This piece carries a servo motor on its machine and holds the front bearing. Measure from the mounting face, z = 0, with the load at +z.

- Machine: 176 mm square, pilot 114.3 (0/-0.025) × 3 high, four M12 on a 200 circle on the diagonals, heads behind. Nothing else may stand above z = 0 outside the pilot.
- Bearing: outer ring 90 × 23, z = -7.5 to -30.5.
- Seal holder: rim 109.35, z = 3 to -4.7; spigot 89.85 down to the bearing, sealed by 1.5 cord; four M4 at radius 49.5, at 45°, reaching z = -12.3.
- Frame: face at z = -20, bore 164, sealed by 2 mm cord; four M8 at radius 92, at 60° and every 90°; a 4 mm dowel at 210° stands 6 proud.
- Room: coil heads between radius 59 and 77.5 from z = -17; rotor at z = -34.5.

Loads are 3980 N radial at z = -19, 980 N axial, and 7.5 kN from the holder's screws. IP67, 6,000 a year.

The bearing must sit deep inside the coil heads, so the bracket is a flange with a hub reaching back from it. The hub is 53.5 mm in radius at its end and stops at z = -33.5, 1 mm short of the rotor. A 3 mm lip takes the clamping force and inward thrust: 8480/(π × 90 × 3) = 10 MPa in shear. The bearing presses about 3.3 mm inside the lip's root, so it also bends, at up to 6 × 8480 × 3.3/(π × 90 × 3²) = 66 MPa.

The radial load crosses a web 5.5 mm thick at radius 54.8, at 3980/(π × 54.8 × 5.5) = 4 MPa. It acts 11.25 mm behind the web's middle, and so bends it too, at up to 6 × 3980 × 11.25/(π × 54.8 × 5.5²) = 52 MPa. A356 in the usual T6 temper yields at about 180 MPa, so lip and web both hold. Eight ribs stiffen the 8 mm wall outside it.

The rim is up to 20 mm thick beside that wall. Gravity casting in A356 fills it soundly, and its die suits 6,000 a year. Seats, pilot and spigot are turned.

The M8 heads lie in open notches with floors at z = -11.5, which leaves them below the mounting face. The rear corners are set back 2 mm and seat the M12 heads. The M4 holes are blind, so they open no leak.

The model, in CadQuery:

```python
"""Front bracket."""

import math
import cadquery as cq

GRAVITY_STOCK = 1.2
DRAFT = 1.5  # outside faces and bores
CORE_DRAFT = 3  # ribs, bosses and pockets
ROOT_R = 1  # where ribs and bosses meet a wall
LEAD = 0.5  # lead-in chamfers
EDGE_BREAK = 0.3  # of the cut edges that a hand meets
FIT = 0.04  # a spigot's play, taken off the spigot
FLANGE = 176
FLANGE_T = 18
LAND_H, LAND_BLEND = 2, 10  # the land that meets the frame stands behind the corners of the flange
FLANGE_CORNERS = 230
MOUNT_CIRCLE, MOUNT_HOLE = 200, 13.5
PILOT_D = 114.29
PILOT_H = 3
TIE_R, TIE_ANGLE, TIE_HOLE = 92, 60, 9  # the M8 screws into the frame
NOTCH_W, NOTCH_FLOOR = 19.5, -11.5
DOWEL_D, DOWEL_L, DOWEL_ANGLE = 4, 12, 210  # clocks the bracket to the frame
DOWEL_PLAY = 0.2
FRONT_WALL, FRONT_WEB = -8, -10.5  # inner faces of the front bracket
FRONT_HUB_R, FRONT_RIB, FRONT_RIB_END = 53.5, 4, -14.5
FRONT_LIP_D, FRONT_LIP_T = 80, 3  # the front bearing stands on it
HOLDER_SEAT_D = 109.5
HOLDER_SEAT_Z = -5
KEEPER_SCREW_R, KEEPER_SCREW_ANGLE = 49.5, 45
GLAND_DEPTH = 1.65
GLAND_W = 2.7
HOLDER_GLAND_DEPTH = 1.15
HOLDER_GLAND_W = 2
SPIGOT_L, GLAND_AT = 5, 1  # a sealed spigot's length, and the land between its root and its groove
FRAME_FRONT = -FLANGE_T - LAND_H
RELIEF, RELIEF_FLAT = 57.5, 66  # the corner reliefs: their walls, and where the 45 degree flat leaves them
FRONT_BORE = 164
FRONT_BEARING, FRONT_BEARING_Z = (40, 90, 23), -30.5
BORE_R = 59


def polar(r, angle):
    return r * math.cos(math.radians(angle)), r * math.sin(math.radians(angle))


def four(r, angle):
    """Four places, a quarter turn apart."""
    return [polar(r, angle + 90 * k) for k in range(4)]


def lean(depth, angle=DRAFT):
    """How far a drafted wall moves over its depth."""
    return abs(depth) * math.tan(math.radians(angle))


def profile(points):
    """A closed outline through points; a third number rounds that corner."""
    corners = [p[:2] for p in points]
    outline = cq.Sketch().polygon([*corners, corners[0]])
    for x, y, radius in (p for p in points if len(p) > 2):
        outline.reset().vertices(cq.selectors.NearestToPointSelector((x, y, 0))).fillet(radius)
    return outline.reset()


def turned(points):
    """A round piece about the Z axis, from its section."""
    return cq.Workplane("XZ").placeSketch(profile(points)).revolve(360, (0, 0, 0), (0, 1, 0))


def cut_four(part, tool):
    """Cut the tool from the part four times, a quarter turn apart."""
    for k in range(4):
        part = part.cut(tool.rotate((0, 0, 0), (0, 0, 1), 90 * k))
    return part


def rims(part, z):
    """The outer edges of the faces that lie across the axis at z."""
    faces = part.faces("|Z").filter(lambda face: abs(face.Center().z - z) < 0.01)
    return [edge for face in faces.vals() for edge in face.outerWire().Edges()]


def sealed_spigot(bore, root, way):
    """Outline of a spigot with its O-ring groove, from its root to its end; way is 1 toward +z, or -1."""
    r, floor = (bore - FIT) / 2, gland_d(bore) / 2
    steps = [(r, 0), (r, GLAND_AT), (floor, GLAND_AT), (floor, GLAND_AT + GLAND_W), (r, GLAND_AT + GLAND_W), (r, SPIGOT_L - LEAD), (r - LEAD, SPIGOT_L)]
    return [(x, root + way * z) for x, z in steps]


def gland_d(bore):
    return bore - 2 * GLAND_DEPTH


def drilled(d, depth, point=140):
    """A blind hole below z = 0, with the point of its drill."""
    return turned([(0, 0), (d / 2, 0), (d / 2, -depth), (0, -depth - lean(d / 2, 90 - point / 2))])


PITCH = {2.5: 0.45, 3: 0.5, 4: 0.7, 5: 0.8, 8: 1.25}


def tap_drill(d):
    """Diameter of the tap drill, and how far it runs past the thread."""
    return math.ceil((d - PITCH[d]) * 20 - 0.01) / 20, 2 * PITCH[d]


def tapped(d, depth):
    """A blind tapped hole below z = 0."""
    core, past = tap_drill(d)
    return drilled(core, depth + past).union(cq.Workplane("XY").circle(d / 2).extrude(-depth))


TIES = four(TIE_R, TIE_ANGLE)
MOUNTS = four(MOUNT_CIRCLE / 2, 45)
DOWEL_AT = polar(TIE_R, DOWEL_ANGLE)
DOWEL_DEPTH = DOWEL_L / 2 + 1
KEEPER_SCREWS = four(KEEPER_SCREW_R, KEEPER_SCREW_ANGLE)
THREAD_DEPTH = {"hub": 10}
FRONT_HUB_END = FRONT_BEARING_Z - FRONT_LIP_T


def front_bracket_casting():
    stock = GRAVITY_STOCK
    rear, face, seat, shoulder, hub_end = FRAME_FRONT - stock, stock, HOLDER_SEAT_Z + stock, FRONT_BEARING_Z + stock, FRONT_HUB_END - stock
    spigot_end, rim, room = rear - SPIGOT_L, FRONT_BORE / 2 + stock, FRONT_BORE / 2 - 4
    lip, bore, recess, pilot = FRONT_LIP_D / 2, FRONT_BEARING[1] / 2 - stock, HOLDER_SEAT_D / 2 - stock, PILOT_D / 2 + stock

    body = turned([
        (lip, shoulder), (bore - lean(seat - shoulder), shoulder), (bore, seat), (recess, seat), (recess + lean(8), PILOT_H + stock),
        (pilot - lean(PILOT_H), PILOT_H + stock), (pilot, face), (rim, face), (rim, rear), (rim - lean(SPIGOT_L), spigot_end),
        (room, spigot_end), (room - lean(spigot_end - FRONT_WALL, CORE_DRAFT), FRONT_WALL, 2), (pilot + 5, FRONT_WALL, 3), (pilot + 1, FRONT_WEB, 3),
        (FRONT_HUB_R + lean(hub_end - FRONT_WEB, CORE_DRAFT), FRONT_WEB, 1.5), (FRONT_HUB_R, hub_end), (lip - lean(shoulder - hub_end, CORE_DRAFT), hub_end)])

    ribs = (
        cq.Workplane("XY")
        .workplane(offset=FRONT_WALL + 1)
        .polarArray((FRONT_HUB_R + room) / 2, 0, 360, 8)
        .rect(room - FRONT_HUB_R + 4, FRONT_RIB + 1)
        .extrude(FRONT_RIB_END - FRONT_WALL - 1, taper=CORE_DRAFT)
    )

    def at_rib_root(edge):
        """Whether a rib meets the hub, the web or the outer wall in this edge."""
        c = edge.Center()
        return (
            FRONT_HUB_R - 2 < math.hypot(c.x, c.y) < room + 2
            and FRONT_RIB_END - 0.1 < c.z < FRONT_WALL + 0.1
            and abs(math.sin(4 * math.atan2(c.y, c.x))) < 0.5  # near one of the eight ribs
            and (c.z > FRONT_RIB_END + 0.1 or edge.Length() < FRONT_RIB + 1)  # not the long edges of its crest
        )

    body = body.union(ribs).edges().filter(at_rib_root).fillet(ROOT_R)

    outline = cq.Sketch().rect(FLANGE, FLANGE).circle(FLANGE_CORNERS / 2, mode="i").vertices().fillet(3).reset()
    flange = (
        cq.Workplane("XY")
        .workplane(offset=rear)
        .placeSketch(outline)
        .extrude(face - rear, taper=DRAFT)
        .cut(cq.Workplane("XY").circle(rim - 1).extrude(FLANGE, both=True))
    )
    body = body.union(flange)

    # notches for the screw heads, each open to its side
    notch = (
        cq.Workplane("XY", origin=(TIES[0][0], TIES[0][1] + NOTCH_W, face))
        .slot2D(3 * NOTCH_W, NOTCH_W, 90)
        .extrude(NOTCH_FLOOR - face, taper=CORE_DRAFT)
    )
    return cut_four(body, notch)


FRONT_FACE_TURNED = [(FLANGE_CORNERS / 2 + 2, 0), (PILOT_D / 2, 0), (PILOT_D / 2, PILOT_H - LEAD), (PILOT_D / 2 - LEAD, PILOT_H)]
FRONT_RECESS_TURNED = [(HOLDER_SEAT_D / 2 + 0.3, PILOT_H), (HOLDER_SEAT_D / 2, PILOT_H - 0.3), (HOLDER_SEAT_D / 2, HOLDER_SEAT_Z)]
FRONT_SPIGOT_TURNED = [(FLANGE_CORNERS / 2 + 2, FRAME_FRONT), *sealed_spigot(FRONT_BORE, FRAME_FRONT, -1)]


def front_seat_turned():
    """The gland of the seal holder's O-ring, and behind it the seat of the bearing."""
    seat, gland, floor = FRONT_BEARING[1] / 2, FRONT_BEARING[1] / 2 + HOLDER_GLAND_DEPTH, HOLDER_SEAT_Z - HOLDER_GLAND_W
    return [(gland + 0.3, HOLDER_SEAT_Z), (gland, HOLDER_SEAT_Z - 0.3), (gland, floor), (seat + 0.3, floor), (seat, floor - LEAD), (seat, FRONT_BEARING_Z), (FRONT_LIP_D / 2 - 1, FRONT_BEARING_Z)]


out = FLANGE_CORNERS / 2 + 2
bracket = front_bracket_casting().cut(turned([
    (0, 10), (out, 10), *FRONT_FACE_TURNED, *FRONT_RECESS_TURNED, *front_seat_turned(), (FRONT_LIP_D / 2 - 1, FRONT_HUB_END), (BORE_R, FRONT_HUB_END),
    (BORE_R, FRAME_FRONT - SPIGOT_L), *FRONT_SPIGOT_TURNED[::-1], (out, -40), (0, -40)]))

# the corners are set back, and seat the heads of the mounting bolts
relief = (
    cq.Workplane("XY")
    .workplane(offset=FRAME_FRONT)
    .placeSketch(profile([(FLANGE, RELIEF), (FLANGE, FLANGE), (RELIEF, FLANGE), (RELIEF, RELIEF_FLAT, LAND_BLEND), (RELIEF_FLAT, RELIEF, LAND_BLEND)]))
    .extrude(LAND_H)
)
bracket = cut_four(bracket, relief)

for places, d in ((MOUNTS, MOUNT_HOLE), (TIES, TIE_HOLE)):
    bracket = bracket.cut(cq.Workplane("XY").pushPoints(places).circle(d / 2).extrude(50, both=True))

mouths = bracket.edges("%CIRCLE").filter(lambda edge: abs(edge.radius() - MOUNT_HOLE / 2) < 1e-4).vals()
# of the set-back corners only the outside edges, not the foot of the land
corners = [edge for edge in rims(bracket, -FLANGE_T) if math.hypot(edge.Center().x, edge.Center().y) > MOUNT_CIRCLE / 2 + 5]
bracket = bracket.newObject([*rims(bracket, 0), *corners, *rims(bracket, FRAME_FRONT), *mouths]).chamfer(EDGE_BREAK)

for x, y in KEEPER_SCREWS:
    bracket = bracket.cut(tapped(4, THREAD_DEPTH["hub"]).translate((x, y, HOLDER_SEAT_Z)))
dowel_hole = drilled(DOWEL_D + DOWEL_PLAY, DOWEL_DEPTH).rotate((0, 0, 0), (1, 0, 0), 180)
bracket = bracket.cut(dowel_hole.translate((*DOWEL_AT, FRAME_FRONT)))

result = bracket
```
